When a spin coater's bowl is out for washing, 200 ml of spilt acetone or photoresist must stay off the electrics below, on a level bench. Measured in mm from the deck's top face and about the spindle's axis, the part hangs through a 252 opening from six M3 standoffs that end at +2.5 on a 264 circle, over a foam seal and under a clamp ring with a 272 recess; a bowl 245 across reaches down inside it to −46, and screw heads below it reach up to −60.2. At its middle it takes a neck tube of 30 outside diameter that ends at −51.5 under a spinning slinger 39 across, whose skirt hangs to −52.5, and a soft seal ring presses on its flat underside at −57 on a 40 circle; 200 a year.

The spill has to collect in a closed pan round the neck. I spin it from 0.8 mm 316 sheet, which acetone and resist do not attack; the pan is round, and spinning leaves no seam in it.

The soft seal fixes the middle of the floor, so the neck stands 4.7 mm above it. At 249 mm inside, π × 124.5² × 4.7 is already 229 ml. The floor also falls 2.5 mm outward, between 64 and 190 mm across, which brings the total to about 0.3 l and leads small spills away from the neck. Inside 64 mm it is level, so the seal meets a flat face.

The wall is 250.6 mm outside. That leaves 0.7 mm to the opening's edge, and at least 2 mm inside to the bowl. The flange reaches 271 mm, with six 3.4 mm holes for the screws. The floor's corner has a radius of 6 mm, easy to wipe. The tray is passivated after the neck is welded in.

The model, in CadQuery:

```python
"""Drip tray. z = 0 is the upper face of the floor's level middle, 56.2 below the deck's top face."""

import math
import cadquery as cq

FINE = 16  # M16 x 1
CLEAR = {2.5: 2.9, 3: 3.4, 4: 4.5, 5: 5.5, FINE: 16.4}


def circle_of(d, start=0, count=4):
    """Places evenly spaced on a circle."""
    return [(d / 2 * math.cos(a), d / 2 * math.sin(a)) for a in (math.radians(start + 360 * k / count) for k in range(count))]


BASE_T = 6
FOOT_H = 25
FOOT_RISE = 5  # stud left under the base, for levelling and its lock nut
BASE_Z = FOOT_H + FOOT_RISE
BASE_TOP = BASE_Z + BASE_T
HOUSING_H = 185
SHEET_T = 1.5
DECK_Z = BASE_TOP + HOUSING_H
RING_SCREWS = circle_of(264, 30, 6)
DECK_STANDOFF_L = 4
POST_L = 114
PLATE_T = 8
MOTOR_L = 59
MOTOR_Z = BASE_TOP + POST_L - MOTOR_L
PILOT_TOP = MOTOR_L + PLATE_T
V_RING_H = 6
TRAY_ID, TRAY_OD, TRAY_T, TRAY_FLOOR_R, TRAY_LIP_R = 249, 271, 0.8, 6, 3
TRAY_CROWN_D, GUTTER_D, TRAY_FALL, TRAY_BLEND_R = 64, 190, 2.5, 40  # the floor falls outward to a gutter
NECK_D = 30
GASKET_ROOM = DECK_STANDOFF_L - SHEET_T
TRAY_Z = MOTOR_Z + PILOT_TOP + V_RING_H + TRAY_T
TRAY_H = DECK_Z + GASKET_ROOM + TRAY_T - TRAY_Z


def tray_outline(under=0):
    """The drip tray's corners in r and z, from the neck to the flange's edge, and their radii."""
    slip = under * math.tan(math.atan2(2 * TRAY_FALL, GUTTER_D - TRAY_CROWN_D) / 2)
    wall, gutter, flange = TRAY_ID / 2 + under, -TRAY_FALL - under, TRAY_H - under
    corners = [(NECK_D / 2, -under), (TRAY_CROWN_D / 2 - slip, -under), (GUTTER_D / 2 - slip, gutter), (wall, gutter), (wall, flange), (TRAY_OD / 2, flange)]
    return corners, [TRAY_BLEND_R - under, TRAY_BLEND_R + under, TRAY_FLOOR_R + under, TRAY_LIP_R - under]


def rounded_line(profile, corners, radii):
    """Draw on from the first corner to the last, rounding the corners between."""
    points = [cq.Vector(*corner) for corner in corners]
    for before, corner, after, radius in zip(points, points[1:], points[2:], radii):
        arriving, leaving = (corner - before).normalized(), (after - corner).normalized()
        setback = radius * math.tan(arriving.getAngle(leaving) / 2)
        start, end = corner - arriving * setback, corner + leaving * setback
        profile = profile.lineTo(start.x, start.y).tangentArcPoint((end.x, end.y), relative=False)
    return profile.lineTo(*corners[-1])


def round_shell(outline, thickness):
    """A round piece of even thickness, from the outline of its wetted side."""
    corners, radii = outline(0)
    under_corners, under_radii = outline(thickness)
    profile = rounded_line(cq.Workplane("XZ").moveTo(*corners[0]), corners, radii)
    profile = profile.lineTo(*under_corners[-1])
    profile = rounded_line(profile, under_corners[::-1], under_radii[::-1])
    return profile.close().revolve(360, (0, 0, 0), (0, 1, 0))


pan = round_shell(tray_outline, TRAY_T)
screw_holes = cq.Workplane("XY").pushPoints(RING_SCREWS).circle(CLEAR[3] / 2).extrude(TRAY_H + 1)
tray = pan.cut(screw_holes)

result = tray
```
